Labs keep pipettes of several volume ranges side by side and tell them apart by a coloured ring on the plunger's button. The same ring is where the fingers turn the volume dial.
- It sits on the knob, on a seat 17.7 mm across, between the knob's brim and the cap. These are 4.3 mm apart and both 20.2 mm across.
- The seat has four keyways at 90°, 1.4 mm wide and free in to 7.6 mm radius, open toward the cap.
- The cap goes on last and closes the seat.
- Turning the dial takes about 25 N·mm, an estimate. One step is 36°, and play should stay well below that.
- The colour must be changeable without changing the knob or cap.
- Touched with gloves, wiped daily with 70% ethanol; 20,000 a year.

A separate ring lets one knob and one cap serve every range, with only this piece changing colour. I mould it in PP, which can be coloured through and is not harmed by ethanol. The load does not call for anything stronger.

It fills the 4.3 mm between brim and cap, so the cap holds it and it needs no fastening of its own. The bore is just over the seat's 17.7 mm.

Four keys, 1.2 mm wide and about 0.8 mm deep, take the torque. Each carries 25 / (4 × 8.5) = 0.7 N. They have 0.1 mm of play a side, which is 0.7° each way against a step of 36°.

The outside bulges to 21.2 mm, 0.5 mm proud of its neighbours all round. The fingers therefore land on the ring and need 25 / 10.6 = 2.4 N at its rim to turn the dial. The mould parts at the crest of the bulge.

The model, in FreeCAD:

```python
"""Range ring."""

import FreeCAD as App
import Part
from FreeCAD import Vector

BUTTON_Z = 128.5
CAP_Z = 132.8
BUTTON_R = 10.6

high = CAP_Z - BUTTON_Z
axis = Vector(0, 0, 1)

sides = Part.makePolygon([
    Vector(10.1, 0, high),
    Vector(8.87, 0, high),
    Vector(8.92, 0, 0),
    Vector(10.1, 0, 0),
])
bulge = Part.Arc(
    Vector(10.1, 0, 0), Vector(BUTTON_R, 0, high / 2), Vector(10.1, 0, high)
).toShape()
profile = Part.Face(Part.Wire(sides.Edges + [bulge]))
# start the turn at 45 degrees, so that the seam of the bore lies inside a key
profile.rotate(Vector(0, 0, 0), axis, 45)
ring = profile.revolve(Vector(0, 0, 0), axis, 360)

# keys that turn the knob
key = Part.makeBox(1, 1.2, high, Vector(8.6 - 1 / 2, -1.2 / 2, 0))
keys = [key.rotated(Vector(0, 0, 0), axis, 45 + 90 * i) for i in range(4)]

result = ring.multiFuse(keys).removeSplitter()
Part.show(result)
```
